A drone that lands upright needs a removable tail that holds its four legs and shuts in the drawer with battery and load. In stations X, forward along the axis, the body tube ends at X −660 with a 110 mm bore, 120 outside, and has a bayonet groove 57.6 mm in radius from X −642.6 to −650.2, with one entry 32° wide and three of 22°, a 25° twist, right-handed about X, that brings the wide lug to +Z, and an M4 locking screw at X −650, 212° from +Z in the same sense; the legs' tabs, 10 mm thick, stand on the diagonals from X −678 to −738 and reach in to 15 mm from the axis, with M3 threads in their rear edge at radii 20 and 28. The drawer's two stop screws press at X −670, 43 mm from the axis, with 450 N together, its pull loop, 54 mm wide, reaches X −692, and each leg brings 550 N forward at radius 154; 50 tails a year, used in rain.

The hard case is the landing. A leg's 550 N acts about 99 mm outside the socket's front contact, and the tab's inner end reacts some 38 mm further in, so it presses with about 550 × 99 / 38 = 1.4 kN on the socket's rear wall. Each socket therefore has walls in front, behind and on both sides, and is tied to its neighbours by a 3 mm frame in front and the end wall behind.

PA12 powder printing makes sockets, lugs and rounded shell as one piece, with no mould to pay for at 50 a year.

The slots are 10.4 mm wide for the 10 mm tabs, and screws from the end face keep the tabs in. The frame also takes the stop screws; its 70 mm hole lets the pull loop through.

Four lugs fit the bayonet. One is 30° wide and the others 20°, so the tail goes on one way only, and ramps draw it home. Four 7 mm holes in the end wall vent and drain the body.

The part in build123d (millimetres):

```python
"""Tail section."""

from build123d import *

SKIN_R = 60
WALL = 2.4
LAND_R, PLAY, SPIGOT_WALL = 55, 0.2, 2
SPIGOT_R = LAND_R - PLAY
SPIGOT_BORE_R = SPIGOT_R - SPIGOT_WALL
BOSS_R = 47
TAIL_X = -660
TAIL_END_X = -745
QUARTERS = (0, 90, 180, 270)
DIAGONALS = (45, 135, 225, 315)
TAIL_ROUND_X, TAIL_END_R, TAIL_SPIGOT_X = -698, 34, -640
LUG_X = (-643, -650)
LUG_R = 57.3
LUG_SPANS = (30, 20, 20, 20)
LUG_RAMP = 5
LOCK_X = -650
LOCK_TURN = 212
WEB_X, WEB_BORE = (-670, -673), 70  # the tail's frame, on which the drawer stands
VENT_D, VENT_R = 7, 25
CLEAR_M3 = 3.4
LEAD = 0.8
M4 = 4
LEG_T = 10
TAB_X = (-678, -738)
TAB_R = 15
TAB_SCREW_R = (20, 28)
SOCKET_WALL = 2.4
TAB_OUTLINE = [(TAB_X[0], SKIN_R + 1), (TAB_X[0], 44), (-722, TAB_R), (TAB_X[1], TAB_R), (TAB_X[1], SKIN_R + 1)]
UP = (Align.CENTER, Align.CENTER, Align.MIN)
CUT = Mode.SUBTRACT


def radial(x, r, turn):
    """At station x and radius r, with z pointing outward."""
    return Rot(turn, 0, 0) * Pos(x, 0, r)


def fore(x, y=0, z=0):
    """With z pointing toward the nose."""
    return Location(Plane((x, y, z), x_dir=(0, 1, 0), z_dir=(1, 0, 0)))


def aft(x, y=0, z=0):
    """With z pointing toward the tail."""
    return fore(x, y, z) * Rot(180, 0, 0)


def lifted(places, by):
    return [p * Pos(0, 0, by) for p in places]


def pair(span):
    return (-span / 2, span / 2)


LOCK = radial(LOCK_X, 0, LOCK_TURN)
TAB_SCREWS = [aft(TAB_X[1], 0, r) for r in TAB_SCREW_R]
LEG_SCREWS = [Rot(t, 0, 0) * p for t in DIAGONALS for p in TAB_SCREWS]


def lathed(profile, mode=Mode.ADD):
    """Revolves (station, radius) about X."""
    with BuildSketch(Plane.XY) as s:
        Polygon(*profile, align=None)
    revolve(s.sketch, Axis.X, mode=mode)


def sleeve(x, outer, inner=0, mode=Mode.ADD):
    lathed([(x[0], inner), (x[0], outer), (x[1], outer), (x[1], inner)], mode)


def slab(x, y, z, mode=Mode.ADD, at=(Location(),)):
    """A box between pairs of coordinates, at each of the places."""
    with Locations(*[p * Pos(sum(x) / 2, sum(y) / 2, sum(z) / 2) for p in at]):
        Box(abs(x[1] - x[0]), abs(y[1] - y[0]), abs(z[1] - z[0]), mode=mode)


def post(at, d, z, mode=Mode.ADD):
    """A cylinder along the z of each place, between two heights."""
    with Locations(*lifted(at, min(z))):
        Cylinder(d / 2, abs(z[1] - z[0]), align=UP, mode=mode)


def bore(at, d, z):
    post(at, d, z, CUT)


def plate(outline, thickness, corner=0, mode=Mode.ADD):
    """An outline (x, z), extruded to both sides of the XZ plane."""
    with BuildSketch(Plane.XZ) as s:
        Polygon(*outline, align=None)
        if corner:
            fillet(s.vertices(), corner)
    extrude(s.sketch, thickness / 2, both=True, mode=mode)


def sector(x, r, turn, span, mode=Mode.ADD):
    """Part of a sleeve, span degrees wide about that turn."""
    with BuildSketch(Plane(Rot(turn - span / 2 + 90, 0, 0))) as s:
        Polygon((x[0], r[0]), (x[0], r[1]), (x[1], r[1]), (x[1], r[0]), align=None)
    revolve(s.sketch, Axis.X, span, mode=mode)


def upright(outline, z, turn, mode=Mode.ADD):
    """An outline (x, y), extruded outward between two radii at that turn."""
    with BuildSketch(Plane(radial(0, z[0], turn))) as s:
        Polygon(*outline, align=None)
    extrude(s.sketch, z[1] - z[0], dir=Plane(Rot(turn, 0, 0)).z_dir, mode=mode)


def tail_solid(depth, mode):
    """All that lies within the tail's skin, or that far under it."""
    shoulder, end = (TAIL_ROUND_X, SKIN_R - depth), (TAIL_END_X + depth, TAIL_END_R - depth / 2)
    with BuildSketch(Plane.XY) as s:
        with BuildLine():
            Polyline(shoulder, (TAIL_X, shoulder[1]), (TAIL_X, 0), (end[0], 0), end)
            TangentArc(shoulder, end, tangent=(-1, 0))
        make_face()
    revolve(s.sketch, Axis.X, mode=mode)


inner = SKIN_R - WALL
with BuildPart() as p:
    with BuildSketch(Plane.XY):
        with BuildLine():
            Polyline((TAIL_ROUND_X, SKIN_R), (TAIL_X, SKIN_R), (TAIL_X, SPIGOT_R), (TAIL_SPIGOT_X - LEAD, SPIGOT_R), (TAIL_SPIGOT_X, SPIGOT_R - LEAD),
                     (TAIL_SPIGOT_X, SPIGOT_BORE_R), (TAIL_SPIGOT_X - LEAD, SPIGOT_BORE_R - 0.5), (TAIL_X - 3, SPIGOT_BORE_R - 0.5), (TAIL_X - 8, inner), (TAIL_ROUND_X, inner))
            TangentArc((TAIL_ROUND_X, inner), (TAIL_END_X + WALL, TAIL_END_R - 1), tangent=(-1, 0))
            Polyline((TAIL_END_X + WALL, TAIL_END_R - 1), (TAIL_END_X + WALL, 0), (TAIL_END_X, 0), (TAIL_END_X, TAIL_END_R))
            TangentArc((TAIL_ROUND_X, SKIN_R), (TAIL_END_X, TAIL_END_R), tangent=(-1, 0))
        make_face()
    revolve(axis=Axis.X)
    # sockets for the legs' tabs, tied together by the frame and the end wall
    knee, heel = TAB_OUTLINE[1:3]
    with BuildPart(mode=Mode.PRIVATE) as socket:
        plate([(WEB_X[1], SKIN_R), (WEB_X[1], knee[1] - 6), (knee[0] - 9, knee[1] - 6), heel, (TAIL_END_X, TAB_R), (TAIL_END_X, SKIN_R)], LEG_T + 2 * SOCKET_WALL)
        tail_solid(1, Mode.INTERSECT)
    sleeve(WEB_X, inner + 1, WEB_BORE / 2)
    for turn in DIAGONALS:
        add(socket.part, rotation=(turn, 0, 0))
    slab((TAB_X[0] + PLAY, TAB_X[1]), pair(LEG_T + 2 * PLAY), (TAB_R - 1, SKIN_R + 1), CUT, [Rot(t, 0, 0) for t in DIAGONALS])
    bore(LEG_SCREWS, CLEAR_M3, (0, TAB_X[1] - TAIL_END_X))
    # lugs of the bayonet, each with a ramp that draws the tail home, and the hole for the thumb screw's tip
    for turn, span in zip(QUARTERS, LUG_SPANS):
        sector(LUG_X, (SPIGOT_R - 1, LUG_R), turn, span)
        upright([(LUG_X[1], LUG_RAMP), (LUG_X[1] + 1.5, -PLAY), (LUG_X[1] - 1, -PLAY), (LUG_X[1] - 1, LUG_RAMP)], (SPIGOT_R, SKIN_R), turn + span / 2, CUT)
    bore([LOCK], M4 + 2 * PLAY, (BOSS_R, SKIN_R))
    # vents, which also drain the fuselage
    bore([Rot(t, 0, 0) * fore(TAIL_END_X, 0, VENT_R) for t in QUARTERS], VENT_D, (0, WALL))

result = p.part
```
